Spray tank for a drone, lifted out for cleaning. Aim for 75 litres, or as near as the room allows; the load is 75 kg. Datum: drone's middle, y aft, z from the rear support bar's top; mm.

- Support bars, 290 × 26, lie across at y = 265, z = 0 and y = −265, z = 89. Each has two screw heads, 8.5 wide and 5 high, at x = ±128.
- Room for the body: x = ±181, y = −245 to 242; hoses rise at the front below z = −70.
- Filler neck, 92 bore, 116 flange: x = 92, y = −125, z = 165.
- Two pumps, each with a filter bowl that has a screw cap: 25 ports at x = ±92, y = −125, z = −341, their axes leaning 14° forward at the top.
- Drain: 25 port at x = 0, y = −125, z = −373. It must empty fully.
- Climbing: 1,200 N on the bars.
- Pesticides, fertiliser, sun. 2,000 a year.

HDPE resists the chemicals and can be welded to the pump and filler fittings. It must be a UV-stabilised grade, since plain HDPE turns brittle in the sun. I mould it rotationally: the mould is cheap enough for 2,000 a year, and the closed shape needs no seam.

The body is 350 mm wide and fills the space between the beams, but it holds about 70 litres to the brim, short of 75. A watery mix therefore stays below the 75 kg load.

A flat 3.5 mm wall would bulge, so round beads 14 mm deep run along the sides, floor and back. They stiffen it without inner stays that would trap residue. The belly's edges are rounded at 38 mm.

At each end a hollow head, 312 mm wide, reaches over the beam, and its underside rests on about 70% of the bar. Pockets over the screw heads place the tank, so it lifts straight out.

The floor falls forward by about 9° to the pump pads. The drain sits in an 80 mm well between them, the lowest point. Each pad lies about 10 mm below the floor round it, and alone would keep some 12 ml from the drain. So a channel, 19 mm wide inside, runs from pad to pad across the well. It starts 0.5 mm under each pad's floor and falls into the well at about 10°. The model leaves its sides upright and its long edges sharp; the mould gives the sides 3° of draft and the edges a radius of 4 mm. The filter bowls hang below their ports, so what they hold still leaves by their own caps. The front steps back beside two pillars to clear the hoses.

The model, in CadQuery:

```python
"""Tank. The rear support bar's top, the brief's z = 0, lies at z = 669 here; x and y are the brief's."""

import math
from itertools import pairwise
import cadquery as cq

BOTH = (1, -1)


def sin(degrees):
    return math.sin(math.radians(degrees))


def cos(degrees):
    return math.cos(math.radians(degrees))


def tan(degrees):
    return math.tan(math.radians(degrees))


ARM_Z = {-1: 703, 1: 614}  # front, rear
BEAM_FACE = 291
BEAM_W = 40
BOX_H = 70
LOAD_CELL_X, LOAD_CELL_IN, LOAD_CELL_H, BEARER = 128, 6, 14, (290, 26, 6)  # on each beam two load cells carry a bar, and the tank's ledge lies on most of it
BEARER_Y, LEDGE = BEAM_FACE - BEAM_W / 2 - LOAD_CELL_IN, {end: z + BOX_H / 2 + LOAD_CELL_H + BEARER[2] for end, z in ARM_Z.items()}
TANK_HALF, TANK_WALL, TANK_R, TANK_BLEND, TANK_PARTING = 175, 3.5, 38, 8, -125
TANK_SIDE = [(-240, 824, 78), (TANK_PARTING, 828, 1000), (238, 815, 42), (238, 393, 42), (-139.5, 335, 46), (-240, 425, 150)]  # y, z, corner radius
TANK_WAIST, WAIST_R, WAIST_TOP = [(200, -183), (132, -217), (0, -217)], 16, 600  # in plan: the front steps back for the hoses, but for two pillars
PILLAR_SECTIONS = [(-250, 86, 128, 530), (-190, 32, 150, 560)]  # y, inner and outer x, top
HEAD_HALF, HEAD_END, HEAD_R, HEAD_TOP = 156, 288, 13, {-1: (790, 800), 1: (783, 794)}  # each ledge is the underside of a head; its top at the end and in the belly
FILLER_X = 92
FILLER_D = 108
FILLER_SEAT = 834
SIDE_BEADS_Z, FLOOR_BEADS_X, BACK_BEADS_X, BEAD_R, BEAD_DEPTH, BEAD_FROM = (470, 550, 630), (-80, 0, 80), (-45, 45), 18, 14, -95  # deep beads stiffen the walls
DRAIN_SEAT = 296
DRAIN_WELL_D = 80
PUMP_PAD_D, PUMP_PAD_Z = 46, 328  # each pump's filter bowl is welded under a pad
DRAIN_CHANNEL, CHANNEL_HALF = [(0, 314), (76, 327.5)], 13  # x and z of its underside, from the well up to a pad, which it drains; it ends short of the pump's weld
PUMP_X = 92
PUMP_TILT = 14


def mirrored(half):
    """A closed outline from its half on the +u side."""
    return [*half, *((-p[0], *p[1:]) for p in reversed(half) if p[0])]


def outline(points, wall=0):
    """A sketch through (u, v) or (u, v, corner radius), shrunk all round by a wall."""
    area = sum(a[0] * b[1] - a[1] * b[0] for a, b in zip(points, [*points[1:], points[0]]))
    points = list(points) if area > 0 else list(points)[::-1]
    wire = cq.Wire.makePolygon([cq.Vector(p[0], p[1], 0) for p in points], close=True)
    for p in points:
        if len(p) > 2:
            at = cq.Vector(p[0], p[1], 0)
            corner = min(wire.Vertices(), key=lambda v: (v.Center() - at).Length)
            wire = wire.fillet2D(p[2], [corner])
    if wall:
        wire = wire.offset2D(-wall, "intersection")[0]
    return cq.Sketch().face(wire)


def inset(points, wall):
    """An open line of (u, v), moved to its right by a wall."""
    points = [cq.Vector(u, v, 0) for u, v in points]
    rights = [(b - a).normalized().cross(cq.Vector(0, 0, 1)) for a, b in pairwise(points)]
    moved = [p + (a + b) * (wall / (1 + a.dot(b))) for p, a, b in zip(points, [rights[0], *rights], [*rights, rights[-1]])]
    return [(p.x, p.y) for p in moved]


def across(sketch, half):
    """Extrudes a sketch (y, z) along x, from -half to half."""
    return cq.Workplane("YZ", origin=(-half, 0, 0)).placeSketch(sketch).extrude(2 * half)


def turned(section, x, y):
    """Revolves a section (r, z) about the vertical through x, y."""
    return cq.Workplane("XZ", origin=(x, y, 0)).placeSketch(outline(section)).revolve(360, (0, 0, 0), (0, 1, 0))


def creases(body):
    """The edges at which its faces meet at an angle."""
    solid = body.val()
    edges = []
    for edge in body.edges().vals():
        if edge.Length() > 0.001:
            middle = edge.positionAt(0.5)
            normals = [face.normalAt(middle) for face in edge.ancestors(solid, "Face").Faces()]
            if len(normals) == 2 and math.degrees(normals[0].getAngle(normals[1])) > 3:
                edges.append(edge)
    return body.newObject(edges)


def tank_pillar(side, wall):
    (front, front_in, front_out, front_top), (back, back_in, back_out, back_top) = PILLAR_SECTIONS
    plan = [(side * front_in, front), (side * front_out, front), (side * back_out, back), (side * back_in, back)]
    profile = [(front, 250), (back, 250), (back, back_top), (front, front_top)]
    return (
        cq.Workplane(origin=(0, 0, 200))
        .placeSketch(outline(plan, wall))
        .extrude(400)
        .intersect(across(outline(profile, wall), 250))
        .edges()
        .filter(lambda e: -230 < e.Center().y < -210 and e.Center().z > 500)
        .fillet(WAIST_R - wall)
    )


def tank_waist(wall):
    """What is taken out of the belly's front."""
    flank, corner, _ = inset(TANK_WAIST, wall)
    ramp = inset([(-260, WAIST_TOP + 90), (-170, WAIST_TOP)], -wall)
    plan = mirrored([(flank[0], -310), flank, (*corner, WAIST_R - wall)])
    waist = (
        cq.Workplane(origin=(0, 0, 300))
        .placeSketch(outline(plan))
        .extrude(WAIST_TOP - 200)
        .cut(across(outline([*ramp, (-170, 800), (-260, 800)]), 250))
    )
    for side in BOTH:
        waist = waist.cut(tank_pillar(side, wall))

    def blended(edge):
        middle = edge.positionAt(0.5)
        return middle.y > -225 and middle.z > 310 and abs(middle.x) < TANK_HALF + 10

    return creases(waist).filter(blended).fillet(TANK_BLEND + wall)


def bead(start, end, r):
    """The tool that presses a round bead into the tank."""
    start, end = cq.Vector(*start), cq.Vector(*end)
    half = (end - start).Length / 2
    tool = (
        cq.Workplane("XZ")
        .moveTo(0, -half - r)
        .threePointArc((r * cos(45), -half - r * sin(45)), (r, -half))
        .lineTo(r, half)
        .threePointArc((r * cos(45), half + r * sin(45)), (0, half + r))
        .close()
        .revolve(360, (0, 0, 0), (0, 1, 0))
    )
    return tool.val().moved(cq.Location(cq.Plane((start + end) * 0.5, None, end - start)))


def tank_body(wall=0):
    """The closed moulding, or the room in it."""
    out, r, rim, root = BEAD_R - BEAD_DEPTH, BEAD_R + wall, TANK_BLEND - wall, TANK_BLEND / 2 + wall
    (back, back_z, _), (keel, keel_z, _) = TANK_SIDE[3:5]

    def floor(y):
        return keel_z + (y - keel) * (back_z - keel_z) / (back - keel)

    side_beads = [bead((side * (TANK_HALF + out), BEAD_FROM, z), (side * (TANK_HALF + out - 2), 300, z), r) for side in BOTH for z in SIDE_BEADS_Z]
    floor_beads = [bead((x, -40, floor(-40) - out), (x, 300, floor(300) - out), r) for x in FLOOR_BEADS_X]
    back_beads = [bead((x, back + out, SIDE_BEADS_Z[0]), (x, back + out, SIDE_BEADS_Z[-1] - 10), r) for x in BACK_BEADS_X]

    body = (
        across(outline(TANK_SIDE, wall), TANK_HALF - wall)
        .faces("|X")
        .edges()
        .fillet(TANK_R - wall)
        .cut(tank_waist(wall))
    )
    for beads in (side_beads, floor_beads, back_beads):
        body = body.cut(cq.Workplane().newObject(beads))
    body = creases(body).fillet(rim)

    for end in BOTH:
        body = body.union(tank_head(end, wall))
    for x, d, z in ((0, DRAIN_WELL_D, DRAIN_SEAT), (PUMP_X, PUMP_PAD_D, PUMP_PAD_Z), (-PUMP_X, PUMP_PAD_D, PUMP_PAD_Z)):
        well = [(0, z + wall), (d / 2 - wall, z + wall, 6 - wall), (d / 2 - wall + (400 - z) * tan(3), 400), (0, 400)]
        body = body.union(turned(well, x, TANK_PARTING))
    seat, top = FILLER_D / 2 + 8 - wall, FILLER_SEAT - wall
    body = body.union(turned([(0, top), (seat, top, 6 - wall), (seat, 780), (0, 780)], FILLER_X, TANK_PARTING))
    body = creases(body).fillet(root)

    channel = [*((x, z + wall) for x, z in DRAIN_CHANNEL), (DRAIN_CHANNEL[-1][0], 360)]  # its top lies within the belly
    return body.union(
        cq.Workplane("XZ", origin=(0, TANK_PARTING + CHANNEL_HALF - wall, 0))
        .placeSketch(outline(mirrored(channel)))
        .extrude(2 * (CHANNEL_HALF - wall))
    )


def tank_head(end, wall):
    """Its underside is a ledge, with a pocket over each of the bearer's screws; they place the tank."""
    section = [(end * 190, LEDGE[end]), (end * HEAD_END, LEDGE[end]), *zip((end * HEAD_END, end * 190), HEAD_TOP[end])]
    pockets = [bead((x, end * BEARER_Y, LEDGE[end] - 2), (x, end * 320, LEDGE[end] - 1), 10 + wall) for x in (-LOAD_CELL_X, LOAD_CELL_X)]
    head = (
        across(outline(section, wall), HEAD_HALF - wall)
        .edges()
        .fillet(HEAD_R - wall)
        .cut(cq.Workplane().newObject(pockets))
    )
    return creases(head).fillet(6 - wall)


FILLER_BORE, DRAIN_BORE = 92, 25
RISER_WAY = cq.Vector(0, -sin(PUMP_TILT), cos(PUMP_TILT))


def make_tank():
    tank = (
        tank_body()
        .cut(tank_body(TANK_WALL))
        .cut(cq.Workplane(origin=(FILLER_X, TANK_PARTING, FILLER_SEAT)).circle(FILLER_BORE / 2).extrude(-TANK_WALL - 1))
        .cut(cq.Workplane(origin=(0, TANK_PARTING, DRAIN_SEAT)).circle(DRAIN_BORE / 2).extrude(TANK_WALL + 1))
    )
    for side in BOTH:
        start = cq.Vector(side * PUMP_X, TANK_PARTING, PUMP_PAD_Z) - RISER_WAY * 4
        riser = cq.Workplane(cq.Plane(start, cq.Vector(1, 0, 0), RISER_WAY))
        tank = tank.cut(riser.circle(DRAIN_BORE / 2).extrude(TANK_WALL + 8))
    return tank


result = make_tank()
```
